Main beam of a parts feeder's frame. It runs level from one corner post to the opposite one and carries the bowl's drive. Sizes are from its middle and its upper face.

- **Ends:** the posts' end plates stand 674 mm out each way, with two gussets on top of the beam at each.
- **Sides:** a shorter arm meets each side at the middle. Braces of 40 mm tube meet them 580 mm out, centred 40 mm down.
- **Spindle base:** 230 mm round, on top at the middle; four M10 bolts from below, at 105 mm radius, on the diagonals.
- **Gearmotor:** on top, 281 mm out; four M10 bolts on 160 x 110 mm. It slides 14 mm outward to tension a chain.
- **Chain hood:** two M4 screws, 119 mm each way and 88 mm to one side.
- **Floor sheets:** M6 screws in both sides, 250 and 600 mm out, 84 mm down.
- **Load:** at worst 560 kg at the middle.
- **Hall:** dry, unpainted frame. 60 a year.

Everything heavy sits at the middle, so the beam goes through there in one piece and the shorter arms are welded to its sides. The beam is then whole where it bends most.

I fold it from 6 mm stainless 304 as a channel, 254 wide, 117 deep and 1,348 long, open below. The top is flat over 224 mm, which carries nearly all of the 230 mm base, and the open underside lets a hand reach the bolts. With 5,494 N in the middle, the stress at the legs' lower edges is 5,494 x 1,348/4 x 86.7/3.80e6 = 42 MPa, low for 304.

The laser cuts the base's bolt holes and the slots before folding. The gearmotor's slots are 50 x 11 mm, so an M10 bolt can travel 40 mm, more than the chain needs. The other end has the same four slots. Hood and floor screws go into threads in the 6 mm sheet, which saves loose nuts inside the channel.

CAD program (build123d, mm):

```python
"""Long arm. It runs along x, with its middle at x = 0 and its upper face at z = 840."""

import math
from build123d import *

ARM_ANGLES = (45, 135, 225, 315)
POST_IN = 680
ARM_W, ARM_T, ARM_BEND, ARM_LOW, ARM_TOP = 254, 6, 9, 723, 840
ARM_END = POST_IN - ARM_T
FLOOR_SCREW_AT, FLOOR_SCREW_Z = (250, 600), 756
BASE_SCREW_AT = 105
MOUNT_BOLTS = [(x, y) for x in (-80, 80) for y in (-55, 55)]
MOUNT_SLOT_AT = 287
HOOD_R = 107
CLIP_HOLE_AT = 12
HOOD_TAB_AT = 88
Y = Vector(0, 1, 0)
Z = Vector(0, 0, 1)
LOW = (Align.CENTER, Align.CENTER, Align.MIN)
CLEAR = {4: 4.5, 5: 5.5, 6: 6.6, 8: 9, 10: 11, 12: 13.5, 16: 17.5, 20: 22}


def sin(a):
    return math.sin(math.radians(a))


def cos(a):
    return math.cos(math.radians(a))


def tan(a):
    return math.tan(math.radians(a))


def polar(r, a, z=0):
    return Vector(r * cos(a), r * sin(a), z)


def circle_of(r, count, z=0, start=0):
    return [polar(r, start + 360 * k / count, z) for k in range(count)]


def turn(a):
    return Rot(0, 0, a)


def on(at, way=Z):
    """A place at a point, with its z along way."""
    return Location(Plane(origin=Vector(at), z_dir=Vector(way)))


def rounded(points):
    """Start, middle and end of the arc at each corner (x, y) or (x, y, radius)."""
    corners = []
    for before, here, after in zip(points[-1:] + points[:-1], points, points[1:] + points[:1]):
        p, r = Vector(*here[:2]), here[2] if len(here) > 2 else 0
        a, b = (Vector(*before[:2]) - p).normalized(), (Vector(*after[:2]) - p).normalized()
        half = a.get_angle(b) / 2
        corners.append((p + a * (r / tan(half)), p + (a + b).normalized() * (r / sin(half) - r), p + b * (r / tan(half))) if r else (p, p, p))
    return corners


def outline(points):
    """A face from corners (x, y) or (x, y, radius)."""
    corners, edges = rounded(points), []
    for (start, middle, end), following in zip(corners, corners[1:] + corners[:1]):
        if start != end:
            edges.append(Edge.make_three_point_arc(start, middle, end))
        if (following[0] - end).length > 1e-6:
            edges.append(Edge.make_line(end, following[0]))
    face = Face(Wire(edges))
    return face if face.normal_at().Z > 0 else -face


def folded(points, t, r):
    """The section of a sheet of thickness t whose middle runs through points, with bends of inside radius r."""
    ways = [(Vector(*b) - Vector(*a)).normalized() for a, b in zip(points, points[1:])]
    left, right = [], []
    for p, a, b in zip(points, ways[:1] + ways, ways + ways[-1:]):
        out, bend = Z.cross(a + b) * (t / 2 / (1 + a.dot(b))), a.cross(b).Z
        radii = (0, 0) if abs(bend) < 1e-9 else (r, r + t) if bend > 0 else (r + t, r)
        left.append((p[0] + out.X, p[1] + out.Y, radii[0]))
        right.append((p[0] - out.X, p[1] - out.Y, radii[1]))
    return outline(left + right[::-1])


def channel(width, depth, t, r):
    """The section of a channel: the outside of its web lies on the x axis, its legs point to +y."""
    return folded([(-(width - t) / 2, depth), (-(width - t) / 2, t / 2), ((width - t) / 2, t / 2), ((width - t) / 2, depth)], t, r)


def boss(points, d, way, length, mode=Mode.ADD):
    """Adds rounds that start at points and run along way."""
    with Locations(*[on(p, way) for p in points]):
        Cylinder(d / 2, length, align=LOW, mode=mode)


def drill(points, d, way, depth):
    boss(points, d, way, depth, Mode.SUBTRACT)


def prism(face, plane, start, end, mode=Mode.ADD):
    """Extrudes a face, drawn on a plane, between two distances from it."""
    extrude(plane.offset(start) * face, end - start, dir=plane.z_dir, mode=mode)


def rectangle(w, h, r=0, at=(0, 0)):
    return outline([(at[0] + x * w / 2, at[1] + y * h / 2, r) for x, y in ((-1, -1), (1, -1), (1, 1), (-1, 1))])


ARMS = [turn(a) for a in ARM_ANGLES]
HOOD_TABS = [(ARMS[1] * Pos(HOOD_TAB_AT, s * (HOOD_R + CLIP_HOLE_AT))).position for s in (1, -1)]


def inside(frame, point):
    """A point of the product, in a frame's coordinates."""
    return (frame.inverse() * Pos(point)).position


def arm_holes(side):
    """Slots for a drive's mounting plate, and the threads for the floor guards."""
    for x, y in MOUNT_BOLTS:
        prism(rectangle(50, CLEAR[10], CLEAR[10] / 2, (side * (MOUNT_SLOT_AT + x), y)), Plane.XY, ARM_TOP - ARM_T, ARM_TOP, Mode.SUBTRACT)
    drill([(side * x, -ARM_W / 2, FLOOR_SCREW_Z) for x in FLOOR_SCREW_AT], 6, Y, ARM_W)


ARM_PLANE = Plane((0, 0, ARM_TOP), (0, -1, 0), (1, 0, 0))
HOOD_FEET = [inside(ARMS[0], p + Z * ARM_TOP) for p in HOOD_TABS]

with BuildPart() as arm:
    prism(channel(ARM_W, ARM_TOP - ARM_LOW, ARM_T, ARM_BEND), ARM_PLANE, -ARM_END, ARM_END)
    for side in (-1, 1):
        arm_holes(side)
    drill(circle_of(BASE_SCREW_AT, 4, ARM_TOP, 45), CLEAR[10], -Z, ARM_T)
    drill(HOOD_FEET, 4, -Z, ARM_T)

result = arm.part
```
